The front half of a split tube furnace swings open as a door, and this part is its outer wall, which people can touch. It fits between end caps 260 mm wide and 250 mm apart, whose fronts lie 115 mm before the tube's axis. Seen from the front, two hinges sit on the right wall, with M4 screws 18 mm in front of the axis and 60 and 96 mm above and below mid-height; a lead with a strain relief for a hole of 15.9 mm, 14.3 mm across its flats, enters beside the upper one. A toggle latch sits on the left wall at mid-height, with M4 screws about 20 and 45 mm in front of the axis, and its pull must be adjustable. The complete door weighs about 5 kg. A hot liner stands 32 mm behind the front wall, and its heat must escape with the cooling air that comes over from the other half. When shut, only the fibre inside may meet the other half. Annual need is 300.

Heat has to get out of this wall while fingers stay out. I cut 28 slots of 38 × 8 mm in the front, about 8,100 mm² in all. A 12 mm test finger can't pass through them, and the liner is a further 32 mm back. They stand in three columns and ten rows, with a plain patch in the middle. The strips between them are 7 mm high and 13 mm wide, so the front stays in one stiff piece.

The wall is 1.5 mm DC01, laser cut and folded to a channel open at the back. Its rear edges turn inward by 18 mm, which keeps the long side walls straight at hinges and latch. They end 1 mm short of the parting plane, so the latch presses fibre on fibre, not steel on steel.

Hinge holes are plain 4.5 mm. The latch's two holes are slots with 3 mm of travel toward the other half, and moving the latch along them sets how hard it draws.

CAD program (FreeCAD, mm):

```python
"""Door shell.

The origin is on the tube's axis at mid-height, z is up and y points to the front of the furnace:
BACK is the door's front wall, and the hinges' wall, on the right seen from the front, lies at -x.
"""

import FreeCAD as App
import Part
from FreeCAD import Vector

SHEET = 1.5  # casings; bends have an inside radius of one thickness unless another is named
CLEAR = {3: 3.4, 4: 4.5, 5: 5.5, 6: 6.6}  # clearance holes
BODY_W, BODY_D, BODY_H = 260, 230, 320
BODY_R = 8  # upright corners
CAP_H = 35
GAP = 1  # from the parting plane to the casing; only the fibre faces meet
RETURN = 18  # flanges along the parting plane
SIDE, BACK, SHELL_TOP = BODY_W / 2, BODY_D / 2, BODY_H / 2 - CAP_H
SLOT_L, SLOT_W, SLOT_PITCH, SLOT_ROWS, SLOT_COLUMNS = 38, 8, 15, 10, 51
LEAD_AT, LEAD_BUSH = (68, 88), (15.9, 14.3, 8.8, 8, 20)  # strain relief of the door lead: hole, its flats, cord, head, length
HINGE_Z = 78
HINGE_SCREW = (18, 18)
BAIL_REACH = 26.2
LATCH_HOLES, LATCH_SET = (-11, -36), 3  # slots in the door set how hard the latch draws
CATCH_Y = 17
X, Y, Z = Vector(1, 0, 0), Vector(0, 1, 0), Vector(0, 0, 1)
BOTH = (-1, 1)


def rounded_block(side, front, back, front_radius, back_radius):
    """A block as high as the shell, with its upright edges rounded."""
    block = Part.makeBox(2 * side, back - front, 2 * SHELL_TOP, Vector(-side, front, -SHELL_TOP))
    for y, radius in ((front, front_radius), (back, back_radius)):
        edges = [e for e in block.Edges
                 if e.BoundBox.ZLength > SHELL_TOP
                 and abs(e.CenterOfMass.y - y) < 0.01
                 and e.BoundBox.XLength < 0.01
                 and e.BoundBox.YLength < 0.01]
        block = block.makeFillet(radius, edges)
    return block


def flatted(d, flats, length, base):
    """A round bar along x with two upright flats, which face along y."""
    bar = Part.makeCylinder(d / 2, length, base, X)
    return bar.common(Part.makeBox(length, flats, 2 * d, base - Vector(0, flats / 2, d)))


def slot(centre, along, spacing, width, depth):
    """A slot with round ends; spacing is between the centres of the ends."""
    a, tip, r = along * (spacing / 2), along * (width / 2), Z * (width / 2)
    start, end = centre - a, centre + a
    outline = Part.Wire([
        Part.LineSegment(start - r, end - r).toShape(),
        Part.Arc(end - r, end + tip, end + r).toShape(),
        Part.LineSegment(end + r, start + r).toShape(),
        Part.Arc(start + r, start - tip, start - r).toShape(),
    ])
    return Part.Face(outline).extrude(depth)


HINGE_SCREWS = {hand: [Vector(hand * (SIDE - SHEET), HINGE_SCREW[0], i * HINGE_Z + j * HINGE_SCREW[1]) for i in BOTH for j in BOTH] for hand in BOTH}
LATCH_SCREWS = [Vector(SIDE, BAIL_REACH - CATCH_Y - x, 0) for x in LATCH_HOLES]


def make_shell(hand):
    """Outer wall of one half; hand is the side that has the hinges."""
    lip = SIDE - RETURN
    outside = rounded_block(SIDE, GAP, BACK, 2 * SHEET, BODY_R)
    inside = rounded_block(SIDE - SHEET, GAP + SHEET, BACK - SHEET, SHEET, BODY_R - SHEET)
    opening = Part.makeBox(2 * lip, 2 * SHEET, 2 * SHELL_TOP, Vector(-lip, GAP, -SHELL_TOP))
    shell = outside.cut(inside).cut(opening)
    for point in HINGE_SCREWS[hand]:
        shell = shell.cut(Part.makeCylinder(CLEAR[4] / 2, SHEET, point, X * hand))
    return shell.cut(flatted(*LEAD_BUSH[:2], 2 * SHEET, Vector(hand * SIDE - SHEET, *LEAD_AT)))


shell = make_shell(-1)

slots = []
for column in (-1, 0, 1):
    for row in range(SLOT_ROWS):
        z = (row - (SLOT_ROWS - 1) / 2) * SLOT_PITCH
        if column == 0 and abs(z) < SLOT_PITCH:
            continue
        slots.append(slot(Vector(column * SLOT_COLUMNS, BACK, z), X, SLOT_L - SLOT_W, SLOT_W, Y * -SHEET))
for point in LATCH_SCREWS:
    slots.append(slot(point, Y, LATCH_SET, CLEAR[4], X * -SHEET))
shell = shell.cut(slots)

result = shell
Part.show(result)
```
